We need the link between hip roll and hip yaw on the left side of a walking robot, 30 a year. Datum: the roll axis, midway along its servo; x outward, y rearward, z up, in mm.

The roll servo's idler disc faces back at y 24.6, with four M2.5 holes on a 22 circle. Its front horn turns a 3 mm aluminium cheek, inner face at y −24.65, reaching out to x 35.

The yaw servo stands upright, horn down, on an axis at x 51, y −10. Its case is 24.7 wide, runs from y −20.1 to 25.1, is centred at z −1.35 and has M2 screws below at x 51 ± 10.25, y 19. The leg hangs on a crossed roller bearing 20 x 31 x 5, lower face at z −25.95. An aluminium retainer, 39 square and 3 thick, clamps its outer ring from below with four M3 screws on a 28 square about the yaw axis.

On one leg that bearing brings 54 N upward and 5.2 N m of bending. Roll peaks at 6 N m. The leg's leads pass behind.

The bending decides the shape. Where the bearing's floor meets the upright web, 12.9 mm inboard of the yaw axis, 5.2 N m − 54 N x 0.0129 m = 4.5 N m is left. The 6.9 mm floor alone would be springy, so a gusset 5.9 mm thick and 26 mm high stands before the servo, and a 3 mm wall, 38 mm high at the web, behind it. They bend together and share it by stiffness. Even without the floor's help, the taller wall takes about 61%, or 2.76 N m, and with a section modulus of about 720 mm³ it is stressed to roughly 3.8 MPa; the gusset, with 665 mm³, to 2.6 MPa.

It is printed solid in PETG, flat, so the layers run along the fork and the bending doesn't pull them apart. Printing alone won't hold a bearing fit, so the seat is milled afterwards, to 30.92 mm across and 5 mm deep. Printed at that size it would leave nothing to mill, so the program draws it 30 mm across and 4.5 mm deep: that leaves 0.46 mm on the wall and 0.5 mm on the floor.

The driven front cheek is screwed to three M3 inserts. The printed rear cheek, 3 mm thick, carries part of the weight but no roll torque. The yaw servo's two screws stand in slots, so it can centre on its joint before they are tightened. Two saddles on the rear wall hold the leg's leads.

CAD program (FreeCAD, mm):

```python
"""Left hip arm. From the hip roll axis: a fork that slants out and down to the yaw bearing's seat, with a gusset before that servo and a wall behind it. Its front cheek is aluminium."""

import math
import FreeCAD as App
import Part
from FreeCAD import Vector

X, Y, Z = Vector(1, 0, 0), Vector(0, 1, 0), Vector(0, 0, 1)
WALL = 3
PLAY, SOCKET_PLAY, SNUG, LEAD_IN = 0.25, 0.1, 0.05, 0.6  # SOCKET_PLAY prints as a push fit; SNUG only where a cheek or a shell springs to size
INSERT_D = 4
INSERT_L = 5.7
INSERT_BOSS = 9
LIMB_LEAD_D = 4.5
SADDLE, SADDLE_TUNNEL = (8, LIMB_LEAD_D, 3.6), (3.2, 1.6)  # a printed bridge that a lead is tied on
SERVO_TAIL = 35.1
SERVO_SIDE = 12.35
SERVO_FACE, SERVO_RIDGE, RIDGE_HALF = 16, 17.5, 7  # the ledges that take the screws, and the ridge between them
HORN_FACE = 18.6
HORN_ROW = 29
CASE_HOLE_Y = 10.25
SERVO_HEAD_ROOM = 4.4
SERVO_SLOT, SERVO_FLOAT = 2.2, 0.3  # the slots in a bearing's housing
PAD_GRIP = 2.6  # under a screw's head in a bearing's housing, where it ends on a whole layer
SOCKET_SIDE = SERVO_SIDE + SOCKET_PLAY
LARGE_HORN_FACE = 24.6
LARGE_CLEAR = 3
ROLLER_OUTSIDE, ROLLER_WIDTH = 31, 5  # crossed rollers RAU 2005 for waist and hips
PRESS = 0.08
SEAT_D = 39
SEAT_SHOULDER_D = 28
SEAT_STOCK = (0.46, 0.5)  # left on the seat's wall and floor, which are milled to 30.92 across and 5 deep after printing
SEAT_BACK, SEAT_FLOOR, SEAT_TAIL = SERVO_RIDGE + 0.2, HORN_FACE + 1, 14
HUB_FLANGE_D = 23
HUB_FACE = 28.1
HUB_GRIP = 4
RETAINER_SCREWS, RETAINER_CORNER = 28, 5.5
PLATE_FLOOR = 4.1
SHEET = 3
LARGE_HORN_PCD, LARGE_HORN_INSIDE, LARGE_HORN_RADIUS = 22, LARGE_HORN_FACE + SNUG, 15.5
HIP_OUT = 51
HIP_AHEAD = 10
HIP_DROP = 50
HIP_WEB = 5
HIP_WEB_TOP = 12
HIP_GUSSET = 26
HIP_CHEEK_SCREWS = ((30.5, 7), (30.5, -13.5), (24, -20))
HIP_CHEEK_FOOT = 9


def block(x, y, z, r=0):
    """A block between three pairs of limits; r rounds its upright edges."""
    low, high = zip(*map(sorted, (x, y, z)))
    solid = Part.makeBox(*(b - a for a, b in zip(low, high)), Vector(*low))
    if r:
        upright = [e for e in solid.Edges if e.BoundBox.ZLength > max(e.BoundBox.XLength, e.BoundBox.YLength)]
        solid = solid.makeFillet(r, upright)
    return solid


def both(half):
    return -half, half


def boss(places, out, d, bottom, top):
    """Cylinders between two heights along out, which points out of the work as a screw's head does."""
    return [Part.makeCylinder(d / 2, top - bottom, at + out * bottom, out) for at in places]


def insert_holes(places, out, grip):
    """Under screws that pass a plate as thick as grip."""
    return boss(places, out, INSERT_D, -grip - INSERT_L - 1.5, -grip)


def prism(outline, front, back):
    """A polygon of (x, z) points, drawn out between two values of y."""
    points = [Vector(x, front, z) for x, z in outline]
    return Part.Face(Part.makePolygon(points + points[:1])).extrude(Y * (back - front))


def seat_plate(servo):
    """The bearing's housing, which stands clear of the servo but for two pads under its tail screws."""
    top, bottom = servo.z - SEAT_BACK, servo.z - SEAT_FLOOR - ROLLER_WIDTH
    half = SEAT_D / 2
    parts = [block((servo.x - half, servo.x + half), (servo.y - half, servo.y + half), (bottom, top), RETAINER_CORNER)]
    for k in (1, -1):
        parts.append(block((servo.x + k * (RIDGE_HALF + PLAY), servo.x + k * (SEAT_TAIL - 1)),
                           (servo.y + HORN_ROW - WALL, servo.y + HORN_ROW + WALL), (top, servo.z - SERVO_FACE)))
    return parts


def seat_bores(servo):
    """The bearing seat with its shoulder, its stock for milling and a lead-in that outlasts the milling. The servo centres itself on its joint, so its two screws stand in slots."""
    r, rim = (ROLLER_OUTSIDE - PRESS) / 2, SEAT_FLOOR + ROLLER_WIDTH
    side, under = SEAT_STOCK
    profile = [(0, SERVO_FACE), (SEAT_SHOULDER_D / 2, SERVO_FACE), (SEAT_SHOULDER_D / 2, SEAT_FLOOR + under), (r - side, SEAT_FLOOR + under),
               (r - side, rim - LEAD_IN - side), (r + LEAD_IN, rim), (0, rim)]
    points = [servo + Vector(x, 0, -z) for x, z in profile]
    bores = [Part.Face(Part.makePolygon(points + points[:1])).revolve(servo, Z, 360)]

    screws = [servo + Vector(x, HORN_ROW, -SERVO_FACE - PAD_GRIP) for x in both(CASE_HOLE_Y)]
    for at in screws:
        slot = block(both(SERVO_SLOT / 2), both(SERVO_SLOT / 2 + SERVO_FLOAT), (0, PAD_GRIP), 1)
        bores.append(slot.translated(at))
    bores += boss(screws, -Z, SERVO_HEAD_ROOM + 2 * SERVO_FLOAT, 0, rim - SERVO_FACE - PAD_GRIP)

    retainer = [servo + Vector(x, y, -rim - SHEET) for x in both(RETAINER_SCREWS / 2) for y in both(RETAINER_SCREWS / 2)]
    return bores + insert_holes(retainer, -Z, SHEET)


def idler_cheek(root):
    """The printed cheek of a fork, on the idler: round about the horn, and running straight to the corners of its root, given clockwise. It carries part of the weight, but no drive torque."""
    r, inside = LARGE_HORN_RADIUS, LARGE_HORN_INSIDE

    def on_rim(angle):
        return Vector(r * math.cos(angle), inside, r * math.sin(angle))

    touch = [on_rim(math.atan2(z, x) + k * math.acos(r / math.hypot(x, z))) for (x, z), k in ((root[0], 1), (root[-1], -1))]
    far = on_rim(math.atan2(-root[0][1] - root[-1][1], -root[0][0] - root[-1][0]))
    points = [touch[0], *(Vector(x, inside, z) for x, z in root), touch[1]]
    edges = [Part.LineSegment(a, b).toShape() for a, b in zip(points, points[1:])]
    edges.append(Part.Arc(touch[1], far, touch[0]).toShape())
    cheek = Part.Face(Part.Wire(edges)).extrude(Y * SHEET)

    angles = [math.radians(a) for a in (45, 135, 225, 315)]
    screws = [Vector(LARGE_HORN_PCD / 2 * math.cos(a), inside + SHEET, LARGE_HORN_PCD / 2 * math.sin(a)) for a in angles]
    return cheek.cut(boss(screws, Y, LARGE_CLEAR, -SHEET - 0.2, 0.2))


def saddle(at):
    """A bridge with ramped ends for a cable tie, on the outside of the rear wall."""
    (length, width, height), (gap, rise) = SADDLE, SADDLE_TUNNEL
    half = [(gap / 2, rise), (gap / 2, 0), (length / 2 + height, 0), (length / 2, height)]
    outline = half + [(-x, y) for x, y in reversed(half)]
    points = [at + Vector(x, y, -width / 2) for x, y in outline]
    return Part.Face(Part.makePolygon(points + points[:1])).extrude(Z * width)


HIP_YAW_SERVO = Vector(HIP_OUT, -HIP_AHEAD, SOCKET_SIDE + PLATE_FLOOR + HUB_GRIP + HUB_FACE - HIP_DROP)  # in the hip arm
HIP_WEB_X, HIP_FLOOR = HIP_OUT - SERVO_SIDE - PLAY - SERVO_FLOAT, [HIP_YAW_SERVO.z - z for z in (SEAT_FLOOR + ROLLER_WIDTH, SEAT_BACK)]
HIP_CHEEK_END, HIP_SEAT_X = HIP_WEB_X - WALL, HIP_OUT - SEAT_D / 2
HIP_REAR = SERVO_TAIL - HIP_AHEAD + PLAY + SERVO_FLOAT + WALL  # the outside of the wall behind the yaw servo
HIP_ARM_TIES = {"hip": Vector(HIP_OUT, HIP_REAR, 5), "knee": Vector(HIP_OUT, HIP_REAR, -7)}

web, (low, floor), outer, inside = HIP_WEB_X, HIP_FLOOR, HIP_OUT + SEAT_TAIL, LARGE_HORN_INSIDE
spots = [Vector(x, -inside - SHEET, z) for x, z in HIP_CHEEK_SCREWS]  # the screws of the drive cheek
upper, _, inner = HIP_CHEEK_SCREWS
gusset = [(web, low), (outer, low), (outer, floor + 1)]

arm = idler_cheek([(web, HIP_WEB_TOP), (web, low), (HIP_SEAT_X, low)])
arm = arm.multiFuse([
    block((web - HIP_WEB, web), (-inside, HIP_REAR), (low, HIP_WEB_TOP)),
    block((HIP_CHEEK_END, web), (-inside - SHEET, 0), (low, HIP_WEB_TOP)),
    block((web - HIP_WEB, outer), (-HIP_AHEAD, HIP_REAR), (low, floor)),
    prism([*gusset, (web, low + HIP_GUSSET)], -inside - SHEET, -HIP_AHEAD - HUB_FLANGE_D / 2 - PLAY),
    prism([*gusset, (outer - 5, HIP_WEB_TOP - 2), (web, HIP_WEB_TOP)], HIP_REAR - WALL, HIP_REAR),
    prism([inner, upper, (web, upper[1]), (web, low), (inner[0], low)], -inside, HIP_CHEEK_FOOT - inside),
    *boss(spots, -Y, INSERT_BOSS, -SHEET - HIP_CHEEK_FOOT, -SHEET),
    *seat_plate(HIP_YAW_SERVO),
]).removeSplitter()
arm = arm.cut(seat_bores(HIP_YAW_SERVO) + insert_holes(spots, -Y, SHEET))
arm = arm.multiFuse([saddle(at) for at in HIP_ARM_TIES.values()]).removeSplitter()

result = arm
Part.show(result)
```
